- Ties the floor of a drone's body to the deck above it, beside a side wall.
- Datum: floor's top face, at the wall's inner face.
- The deck's underside is at 102 mm.
- Floor (4 mm) and deck (3 mm) each have an M3 clearance hole 3.5 mm in from the wall. Screws reach 6 and 5 mm past them.
- Wall: flat 2 mm laminate, which should pass its shear to floor and deck here.
- On the floor, another fitting ends 7 mm from the holes' line, measured along the wall.
- In flight a rear rotor can pull deck and floor apart with 90 N.
- Dry inside, with vibration. 400 a year.

A round spacer would hold the two plates apart, but would touch the wall only along a line. A square bar gives a flat to bond: 7 × 102 mm, on which 90 N makes 0.13 MPa of shear.

The holes lie 3.5 mm from the wall, so a 7 mm square is centred on them and flush with it. It also stays 3.5 mm clear of the fitting on the floor.

The bar is 6061, sawn and then faced to 102 mm, since its length sets the deck's height. Each end has an M3 thread 8 mm deep, more than either screw reaches. At 90 N an M3 screw sees 18 MPa, so one at each end is enough.

The model, in FreeCAD:

```python
"""Box pillar."""

import FreeCAD as App
import Part
from FreeCAD import Vector

PITCH = {3: 0.5, 4: 0.7, 5: 0.8}
FLOOR_Z, DECK_Z = 228, 334
FLOOR_T = 4
BOX_Z = FLOOR_Z + FLOOR_T
BOX_H = DECK_Z - BOX_Z
PILLAR_D = 7


def facing(at, way):
    """A place whose z points along way."""
    return App.Placement(at, App.Rotation(Vector(0, 0, 1), way))


def bore(shape, places, diameter, depth):
    """Holes that run down each place's -z."""
    hole = Part.makeCylinder(diameter / 2, depth, Vector(0, 0, -depth))
    return shape.cut([hole.transformed(place.toMatrix()) for place in places])


def tap(shape, places, size, depth):
    """Blind threads, drilled three pitches deeper."""
    shape = bore(shape, places, size, depth)
    return bore(shape, places, size - PITCH[size], depth + 3 * PITCH[size])


def make_box_pillar():
    """Square, and bonded to the side wall, whose shear it hands on to floor and deck.
    z = 0 is the floor's top face; the origin lies on the screws' axis, 3.5 mm in from the wall's inner face."""
    pillar = Part.makeBox(PILLAR_D, PILLAR_D, BOX_H, Vector(-PILLAR_D / 2, -PILLAR_D / 2, 0))
    ends = [
        facing(Vector(0, 0, 0), Vector(0, 0, -1)),
        facing(Vector(0, 0, BOX_H), Vector(0, 0, 1)),
    ]
    return tap(pillar, ends, 3, 8)


result = make_box_pillar()
Part.show(result)
```
